- Upper half of a pod that holds a drone's motor on its arm and roofs over the motor controller.
- Datum: the rotor's axis meets the arm tube's axis; x outward, z up.
- Tube: 30 mm diameter, ending at x = -46, with an upright 5.1 mm cross hole at x = -58.
- Stator: 27 mm bore, 15 mm tall, its lower face at z = 16.5; glued on.
- Two bearings, 10 x 22 x 6 mm, with lower faces at z = 9.5 and 24.5.
- Rotating magnet ring: 69.4 mm diameter, lower edge at z = 15.5.
- Rotating bell over the stator: underside at z = 33 near the axis, with a 13.6 mm boss down to the upper bearing.
- Motor plug, 20.5 x 8.2 mm, passes the roof at x = 21.5.
- A lower half closes it at z = 0 with M3 screws at (-73, ±21.4), (-63, ±21.4) and (38.5, ±13).
- Loads: 82 N thrust, 3 N m torque.
- Rain, pesticide, hose water; motor heat.
- 6,000 a year.

The bearings must stay in line while the pod warms up, and the stator's heat needs a way out. Both favour aluminium. At 6,000 a year a die casting in A380 forms the 2.4 mm shell, neck and clamp in one shot, with 3 degrees of draft.

The post is cast with stock and machined. One 22.02 mm bore takes both bearings from below against a lip at the top, so a single cut aligns them. About 2.5 mm of wall remains inside the stator, which rests on a shoulder at z = 16.5.

The roof ends at z = 12, 3.5 mm under the spinning ring. The clamp grips 44 mm of tube, and a cast peg enters the tube's cross hole: it sets the rotor upright and keeps the pod on if the screws loosen. Ears 6 mm thick carry the clamp screws.

CAD program (CadQuery, mm):

```python
"""Pod housing."""

import math
import cadquery as cq

CAST_DRAFT = 3
M3_CLEAR = 3.4
CARBON_D = 30
POD_R = 35
POD_TOP = 12
POD_WALL = 2.4
POD_TAIL, POD_TUBE_END, POD_NOSE, POD_BARREL = -90, -46, 44, 17.6
CLAMP_SCREWS = [(x, y) for x in (-73, -63) for y in (-21.4, 21.4)]  # placed to clear the neighbouring arm when the drone's arms are folded; tightened to 0.8 N m
NOSE_SCREWS = [(38.5, y) for y in (-13, 13)]
EAR_TOP, EAR_REACH, CLAMP_BAND, NOSE_TOP = 6, 25.4, 19, 4
POD_SCREWS = [*[(x, y, EAR_TOP) for x, y in CLAMP_SCREWS], *[(x, y, NOSE_TOP) for x, y in NOSE_SCREWS]]
PEG_X, PEG_HOLE, PEG_TIP = -58, 5.1, 12.6  # a peg in each half enters the tube's cross hole, and sets the rotor upright
POD_NECK, POD_NECK_ROOM = ((-59, 16), (-16, 30)), ((POD_TUBE_END + 2, 18), (-16, 27.2))
POST_D = 27
POST_TOP = 32
BEARING_D = 22
BEARING_W = 6
BEARING_SEAT = BEARING_D + 0.02  # H7; retaining compound holds the outer rings when the casting is hot
BEARING_Z = (9.5, 24.5)
PHASE_X = 21.5
PHASE_PLUG = (20.5, 8.2)
STATOR_Z = 16.5


def slope(angle):
    return math.tan(math.radians(angle))


def drafted(points, z0, z1):
    """A prism that has the outline at z0 and narrows toward z1."""
    return cq.Workplane("XY", origin=(0, 0, z0)).polyline(points).close().extrude(z1 - z0, taper=CAST_DRAFT)


def rod(start, length, d, draft):
    """A round pin of diameter d at its start, narrowing downward by the draft."""
    return cq.Solid.makeCone(d / 2, d / 2 - length * slope(draft), length, cq.Vector(*start), cq.Vector(0, 0, -1))


def about_z(profile):
    """Revolves a section of (radius, z)."""
    return cq.Workplane("XZ").polyline(profile).close().revolve(360, (0, 0), (0, 1))


def about_x(profile):
    """Revolves a section of (x, radius) over the upper half turn."""
    return cq.Workplane("XY").polyline(profile).close().revolve(180, (0, 0), (1, 0))


def both_sides(edge):
    """An anticlockwise outline about x from its edge on the +y side, which runs toward +x."""
    return [*[(x, -y) for x, y in edge], *reversed(edge)]


def pod_form(height, wall):
    """Half of the pod, from the split to the height: round case and neck. With a wall, the room inside."""
    z0, z1 = (-1 if wall else 0), height - wall
    r, lean = POD_R - wall, z1 * slope(CAST_DRAFT)
    case = about_z([(0, z0), (r + abs(z0) * slope(CAST_DRAFT), z0), (r - lean, z1 - 1.5), (r - lean - 1.5, z1), (0, z1)])
    return case.union(drafted(both_sides(POD_NECK_ROOM if wall else POD_NECK), z0, z1 - 0.4))


def pod_half(height):
    """The shell with its half of the tube clamp."""
    clamp = about_x([
        (POD_TAIL, 0),
        (POD_TAIL + 1, CLAMP_BAND),
        (CLAMP_SCREWS[-1][0] + 5.5, CLAMP_BAND),
        (CLAMP_SCREWS[-1][0] + 7, POD_BARREL),
        (POD_TUBE_END + 2, POD_BARREL),
        (POD_TUBE_END + 9, height - 1),
        (POD_TUBE_END + 9, 0),
    ])
    return clamp.union(pod_form(height, 0))


def pod_room(height):
    """The room for the controller, the cable way and the seat of the tube with its peg."""
    r = CARBON_D / 2
    seat = about_x([
        (POD_TAIL - 1, 0),
        (POD_TAIL - 1, r),
        (POD_TUBE_END + 0.1, r),
        (POD_TUBE_END + 0.9, r - 2),
        (POD_TUBE_END + 7, height - POD_WALL - 1.2),
        (POD_TUBE_END + 7.5, 0),
    ])
    peg = rod((PEG_X, 0, r + 0.5), r + 0.5 - PEG_TIP, PEG_HOLE - 0.05, CAST_DRAFT)
    return seat.union(pod_form(height, POD_WALL)).cut(peg)


NOSE_PLAN = both_sides(((POD_R - 6, 18), (POD_NOSE, 17)))
EAR_PLAN = both_sides(((CLAMP_SCREWS[0][0] - 4.5, EAR_REACH), (CLAMP_SCREWS[-1][0] + 4.5, EAR_REACH)))

post = about_z([
    (0, POD_TOP - 1),
    (POST_D / 2 + 2, POD_TOP - 1),
    (POST_D / 2 + 1.7, STATOR_Z),
    (POST_D / 2, STATOR_Z),
    (POST_D / 2, POST_TOP),
    (0, POST_TOP),
])

# One bore takes both bearings from below, against a lip at the top
seat, r = BEARING_Z[1] + BEARING_W, BEARING_SEAT / 2
bore = about_z([
    (0, 0),
    (r + 0.4, 0),
    (r + 0.4, POD_TOP - POD_WALL),
    (r, POD_TOP - POD_WALL + 0.4),
    (r, seat),
    (r - 1.5, seat),
    (r - 1.5, POST_TOP),
    (0, POST_TOP),
])

# The opening for the phase plug is widest at its lower end
phase_depth = POD_WALL + 1
phase_room = 2 * (0.1 + phase_depth * slope(CAST_DRAFT))
phase = (
    cq.Workplane("XY", origin=(PHASE_X, 0, POD_TOP - phase_depth))
    .rect(PHASE_PLUG[1] + phase_room, PHASE_PLUG[0] + phase_room)
    .extrude(phase_depth, taper=CAST_DRAFT)
)

housing = (
    pod_half(POD_TOP)
    .union(drafted(NOSE_PLAN, 0, NOSE_TOP))
    .union(drafted(EAR_PLAN, 0, EAR_TOP))
    .union(post)
    .cut(pod_room(POD_TOP))
    .cut(bore)
    .cut(phase)
)
for x, y, top in POD_SCREWS:
    housing = housing.cut(rod((x, y, top), top, M3_CLEAR + 0.3, CAST_DRAFT / 2))

result = housing
```
